A robot's forearm turns about its own length on this shaft, and the wrist motors' cables run through it, so at least 45 mm must stay clear inside. Distances run forward from the rear face of the rear bearing. Two angular-contact bearings, 60 x 78 x 10 mm, sit at 0 to 10 and 63 to 73, with a spacer and a keyed gear (hub from 40 to 63) between them; a 9 mm lock nut M60 x 1.5 clamps the stack from behind. A 65 x 80 x 8 mm lip seal lies at 79 to 87. The forearm's rear face is at 96, with a 60 mm recess, six M6 screws on a 78 mm circle through 13 mm, 46° apart, where a driver reaches down its tube, and a 4 mm dowel on the same circle, in the middle of the 130° that they leave free. Peak torque is 140 N m, peak bending 610 N m. Sixty a year.

Bearings of 60 mm bore and a wide cable way leave little wall, so I check that first. With a 50 mm bore the wall is 5 mm. Bending gives 610,000 / 10,400 mm³ = 59 MPa at the gear's key seat, and torsion 140,000 / 21,960 mm³ = 6 MPa; both are low for C45.

The shaft is turned from hollow bar, 110 mm long. The gear's key is 6 x 4 x 20 mm, a low one sunk 2.5 mm, which still leaves 2.5 mm of wall. It presses the shaft with 4,670 N on 14 x 2.5 mm, or 133 MPa. On the gear's side only 1.5 mm of it bears, which makes 222 MPa at peak, less what the nut's clamping carries.

Ahead of the journal the shaft steps up to 65 mm. That step is the front bearing's shoulder and the seal's track, which is induction-hardened and ground with the journal. An 8 mm flange of 114 mm diameter takes the M6 threads and the dowel, and a 4 mm spigot centres the forearm. The inner edges at both ends are chamfered 1 mm for the cables.

The model, in build123d:

```python
"""Roll shaft. Hollow, for the wrist's cables; M60 x 1.5 at its tail. z runs forward, and the rear bearing's rear face, from which the brief measures, is at z = 70"""

import math
from collections import namedtuple
from build123d import *

ADD = Mode.ADD
CUT = Mode.SUBTRACT
TURNS = {"+Z": (0, 0, 0), "-Z": (180, 0, 0), "+X": (0, 90, 0), "-X": (0, -90, 0), "+Y": (-90, 0, 0), "-Y": (90, 0, 0)}
PITCH = {3: 0.5, 4: 0.7, 5: 0.8, 6: 1.0, 8: 1.25, 10: 1.5, 12: 1.75, 16: 2.0, 20: 2.5}
CLEARANCE = {3: 3.4, 4: 4.5, 5: 5.5, 6: 6.6, 8: 9, 10: 11, 12: 13.5, 16: 17.5}
COUNTERBORE = {3: 6.5, 4: 8, 5: 10, 6: 11, 8: 15, 10: 18, 12: 20, 16: 26}
CAP = "ISO4762"
FLAT = "ISO10642"
LEAD = 0.5  # lead-in chamfer of seats and shaft ends
SLIP = 0.04  # play of a pilot, taken off the spigot
DOWEL_D, DOWEL_L = 4, 12
HERE = Location()


def sin(angle):
    return math.sin(math.radians(angle))


def cos(angle):
    return math.cos(math.radians(angle))


def seat(way, x=0, y=0, z=0, spin=0):
    """A place whose own z points that way."""
    return Pos(x, y, z) * Rot(*TURNS[way]) * Rot(0, 0, spin)


def circle_of(place, diameter, angles, first=0):
    """Places on a bolt circle: a count, or a list of angles."""
    if isinstance(angles, int):
        angles = [first + k * 360 / angles for k in range(angles)]
    return [place * Pos(diameter / 2 * cos(a), diameter / 2 * sin(a)) for a in angles]


def oblong(u0, u1, v0, v1, corner=0):
    return [(u0, v0, corner), (u1, v0, corner), (u1, v1, corner), (u0, v1, corner)]


def segments(points):
    """Lines (a, None, b) and arcs (a, middle, b) round points (u, v, corner). A corner above 0 is a radius, below 0 a chamfer."""
    spots, bends = [Vector(p[0], p[1]) for p in points], []
    for k, p in enumerate(points):
        here, size = spots[k], p[2] if len(p) > 2 else 0
        back, on = (spots[k - 1] - here).normalized(), (spots[(k + 1) % len(spots)] - here).normalized()
        half = math.acos(max(-1, min(1, back.dot(on)))) / 2
        reach = size / math.tan(half) if size > 0 else -size
        middle = here + (back + on).normalized() * (size / math.sin(half) - size) if size > 0 else None
        bends.append((here + back * reach, middle, here + on * reach))
    out = []
    for bend, following in zip(bends, bends[1:] + bends[:1]):
        out += [s for s in (bend, (bend[2], None, following[0])) if (s[2] - s[0]).length > 1e-6]
    return out


def sketch(points):
    return Face(Wire([Edge.make_three_point_arc(a, m, b) if m else Edge.make_line(a, b) for a, m, b in segments(points)]))


def across(axis, level):
    """The sketch plane at that level of an axis. Its coordinates are (y, z), (x, z) or (x, y)."""
    return {"X": Plane.YZ.offset(level), "Y": Plane.XZ.offset(-level), "Z": Plane.XY.offset(level)}[axis]


def prism(axis, points, start, end, mode=ADD, taper=0):
    """An outline extruded along an axis; with a taper it narrows from start to end."""
    way = Vector(*(float(axis == a) for a in "XYZ")) * math.copysign(1, end - start)
    face = across(axis, start) * sketch(points)
    face = face if face.normal_at().dot(way) > 0 else -face
    return extrude(face, abs(end - start), dir=way, taper=taper, mode=mode)


def turned(profile, places=(HERE,), mode=ADD):
    """A profile of (diameter, z, corner) revolved about the z axis of each place."""
    solid = Solid.revolve(Plane.XZ * sketch([(p[0] / 2, *p[1:]) for p in profile]), 360, Axis.Z)
    add([solid.moved(place) for place in ([places] if isinstance(places, Location) else places)], mode=mode)


def tapped_hole(size, depth, places=(HERE,), through=False):
    """A thread from z = 0 of each place; a blind one has its drilled run-out and point."""
    core, floor = size - PITCH[size], depth + 2 * PITCH[size]
    end = [(0, -depth)] if through else [(core, -depth), (core, -floor), (0, -floor - 0.182 * core)]
    turned([(0, 0), (size, 0), (size, -depth), *end], places, CUT)


class Bolts(namedtuple("Bolts", "kind size length grip seats")):
    """One bolted joint. Each seat lies under a head, in the frame of its link; grip is what the screws pass before their thread bites."""

    def within(self, own):
        return [own.inverse() * place for place in self.seats]

    def clear(self, own=HERE, sunk=0, depth=None):
        """Clearance holes in the piece that stands at own, counterbored if the heads are sunk."""
        hole, depth = CLEARANCE[self.size], depth or self.grip
        if self.kind == FLAT:
            top = [(hole, (hole - 2.24 * self.size) / 2), (2.24 * self.size, 0), (0, 0)]
        else:
            top = [(hole, 0), (COUNTERBORE[self.size], 0), (COUNTERBORE[self.size], sunk), (0, sunk)] if sunk else [(hole, 0), (0, 0)]
        turned([(0, -depth), (hole, -depth), *top], self.within(own), CUT)

    def tap(self, own=HERE, through=0, above=0):
        """Their threads: blind, or through a wall of that thickness."""
        depth = through or self.length - self.grip + 1.5 * PITCH[self.size]
        tapped_hole(self.size, depth + above, [place * Pos(0, 0, above - self.grip) for place in self.within(own)], bool(through))

    def threads(self, own=HERE):
        """The same threads, as a bought part lists them."""
        ends = (-self.grip, -self.length - 1.5 * PITCH[self.size])
        return [thread(False, self.size, *(tuple((place * Pos(0, 0, z)).position) for z in ends)) for place in self.within(own)]


class Dowels(namedtuple("Dowels", "seats slip", defaults=[0])):
    """The pins that locate one joint. Each seat lies in the joint's face; its z points from the piece that grips the pin to the one that slips on."""

    def within(self, own):
        return [own.inverse() * place for place in self.seats]

    def ream(self, side, own=HERE, through=0):
        """Their holes on that side of the face: blind, or through a wall of that thickness."""
        depth = through or DOWEL_L / 2 + 1.5
        floor = depth + (0 if through else 0.182 * DOWEL_D)
        diameter = DOWEL_D + (self.slip if side > 0 else 0)
        turned([(0, 0), (diameter, 0), (diameter, side * depth), (0, side * floor)], self.within(own), CUT)


def zero_mark(place):
    """Two of these line up across each joint at its zero. They find the motor's turn, and its encoder the rest"""
    turned([(0, 0.5), (2, 0.5), (2, -1), (0, -1.36)], place, CUT)


def thread(male, size, start, end, pitch=None):
    return {"male": male, "d": size, "pitch": pitch or PITCH[size], "from": list(start), "to": list(end)}


Key = namedtuple("Key", "width height depth length")  # depth: in the shaft


def key_shape(key, shaft, middle, mode=ADD):
    """A round-ended key, or its seat, on the x side of a shaft along z."""
    floor = shaft / 2 - key.depth
    prism("X", oblong(-key.width / 2, key.width / 2, middle - key.length / 2, middle + key.length / 2, key.width / 2), floor, floor + key.height, mode)


Bearing = namedtuple("Bearing", "name bore outside width grams")
J4_BEARING = Bearing("sealed angular contact ball bearing 71812, 60 x 78 x 10", 60, 78, 10, 105)
ELBOW_FRONT = 70
CASE_FRONT = 143
RING_FRONT = 157
FOREARM_BACK = 166
J4_BORE = 50
J4_KEY = Key(6, 4, 2.5, 20)
STAGE_X = (84, 97, 110)  # the gear's hub begins at the last; the other two don't touch this shaft
SEAL = (65, 80, 8)
J4_NUT_H = 9
J4_TAIL = ELBOW_FRONT - J4_NUT_H - 1
ROLL_SHAFT = [(J4_BORE, J4_TAIL, -1), (J4_BEARING.bore, J4_TAIL, -1), (J4_BEARING.bore, ELBOW_FRONT - 0.65), (J4_BEARING.bore - 2.4, ELBOW_FRONT - 0.65), (J4_BEARING.bore - 2.4, ELBOW_FRONT + 2.5), (J4_BEARING.bore, ELBOW_FRONT + 2.5), (J4_BEARING.bore, CASE_FRONT),
              (SEAL[0], CASE_FRONT, -1), (SEAL[0], RING_FRONT + 1), (114, RING_FRONT + 1, -LEAD), (114, FOREARM_BACK, -LEAD), (60 - SLIP, FOREARM_BACK), (60 - SLIP, FOREARM_BACK + 4, -LEAD), (J4_BORE, FOREARM_BACK + 4, -1)]
ROLL_AXIS = seat("+X", spin=180)  # in the forearm's frame
J4_KEY_X = STAGE_X[2] + 1 + J4_KEY.length / 2
ROLL_MARK = seat("+X", 57, 0, FOREARM_BACK - 4)
TUBE_FLANGE = 13
FOREARM_BOLTS = Bolts(CAP, 6, 20, TUBE_FLANGE, circle_of(seat("+X", FOREARM_BACK + TUBE_FLANGE), 78, [-25, 21, 67, 113, 159, 205]))  # where a driver reaches down the tube
FOREARM_DOWEL = Dowels([seat("+X", FOREARM_BACK, -39, 0)])

with BuildPart() as shaft:
    turned(ROLL_SHAFT)
    key_shape(J4_KEY, J4_BEARING.bore, J4_KEY_X, CUT)
    FOREARM_BOLTS.tap(ROLL_AXIS, through=FOREARM_BACK - RING_FRONT - 1)
    FOREARM_DOWEL.ream(-1, ROLL_AXIS, FOREARM_BACK - RING_FRONT - 1)
    zero_mark(ROLL_MARK)

result = shaft.part
```
